Two undriven pulleys support each silicone tread of a small robot that crawls through the bowel. One turns the loop at the rear, and one carries its middle.

Along the axis, from the robot's middle:

- slot walls at 0.4 and 4.9 mm, which take the side thrust;
- the tread from 0.65 to 4.65 mm.

The tread's inner face must bend on a radius of 3.95 mm. Its teeth are 0.8 mm high, 1.06 mm wide at the root, 0.76 mm at the tip and 2.16 mm apart, measured 0.5 mm above that face. A rib 1.0 mm wide and 0.45 mm high runs along its middle and must keep it off the walls.

The pulley turns on a fixed threaded pin, 1.194 mm over its crests, at up to 114 rpm. The bowel presses on it with 2.5 N at most. There is fluid but no grease. 80 are needed a year.

The bending radius sets the rim at 7.9 mm in diameter. With the tooth pitch taken 0.5 mm above it, 2π x 4.45 / 2.16 gives 13 grooves.

The pulley needs no torque, but its grooves must let the teeth in and out freely. They are 1.0 mm deep for teeth of 0.8 mm, and 1.35 mm wide at the rim. A central track, 1.1 mm wide, holds the rib.

Acetal runs on a brass or steel pin without grease, so the 1.3 mm bore is the bearing. A load of 2.5 N over 1.19 x 4.3 mm is 0.5 MPa, and several times that on the thread's crests, which acetal still bears.

I turn it from rod and mill the grooves. It is 4.3 mm long in a slot of 4.5 mm. A 2.2 mm boss at each end touches the wall close to the pin, where friction has the shortest lever.

The part in CadQuery (millimetres):

```python
"""Free pulley."""

from math import pi, radians, tan
import cadquery as cq

PITCH, PULLEY_TEETH, PITCH_LINE = 2.032, 13, 0.254
GROOVE_FLOOR, GROOVE_DEPTH, GROOVE_FLANK, GROOVE_R = 1, 1, 10, 0.41
PULLEY_R = PULLEY_TEETH * PITCH / pi / 2 - PITCH_LINE
TREAD_BACK = 1.2
TREAD_W = 4
TREAD_IN = 0.65
TREAD_R = PULLEY_R + TREAD_BACK
TRACK_W = 1.1
TRACK_DEPTH = GROOVE_DEPTH + 0.1
SLOT_IN = 0.4
SLOT_OUT = 4.9
END_PLAY = 0.1
EDGE = 0.15
HUB_IN = SLOT_IN + END_PLAY
THRUST_D, THRUST_L = 2.2, TREAD_IN - HUB_IN  # a boss at each end of a hub takes the thrust, so that no rim or tooth meets a wall
HUB_D, HUB_BORE = 3.4, 1.3


def hub_outline(end):
    """Half section of the hub, as (radius, across), between its two thrust bosses."""
    bore, boss, r, face = HUB_BORE / 2, THRUST_D / 2, HUB_D / 2, end - THRUST_L
    return [(bore, HUB_IN + EDGE), (bore + EDGE, HUB_IN), (boss, HUB_IN), (boss + THRUST_L, TREAD_IN), (r, TREAD_IN),
            (r, face), (boss + THRUST_L, face), (boss, end), (bore + EDGE, end), (bore, end - EDGE)]


def pulley_groove():
    """A groove on the +y side of the rim, drawn on past it."""
    floor, high = PULLEY_R - GROOVE_DEPTH, GROOVE_DEPTH + 0.2
    mouth = GROOVE_FLOOR / 2 + high * tan(radians(GROOVE_FLANK))
    return (
        cq.Workplane("XY", origin=(0, 0, TREAD_IN))
        .polyline([(-GROOVE_FLOOR / 2, floor), (GROOVE_FLOOR / 2, floor), (mouth, floor + high), (-mouth, floor + high)])
        .close()
        .extrude(TREAD_W)
        .edges("|Z").edges("<Y")
        .fillet(GROOVE_R)
    )


end = SLOT_OUT - END_PLAY

groove = pulley_groove()
rim = (
    cq.Workplane("XY", origin=(0, 0, TREAD_IN))
    .circle(PULLEY_R)
    .circle(HUB_D / 2 - 0.2)
    .extrude(TREAD_W)
)
for i in range(PULLEY_TEETH):
    rim = rim.cut(groove.rotate((0, 0, 0), (0, 0, 1), i * 360 / PULLEY_TEETH))

hub = cq.Workplane("XZ").polyline(hub_outline(end)).close().revolve(360, (0, 0, 0), (0, 1, 0))

# Track of the tread's guide rib
track = (
    cq.Workplane("XY", origin=(0, 0, TREAD_IN + TREAD_W / 2))
    .circle(TREAD_R)
    .circle(PULLEY_R - TRACK_DEPTH)
    .extrude(TRACK_W / 2, both=True)
)

result = hub.union(rim).cut(track)
```
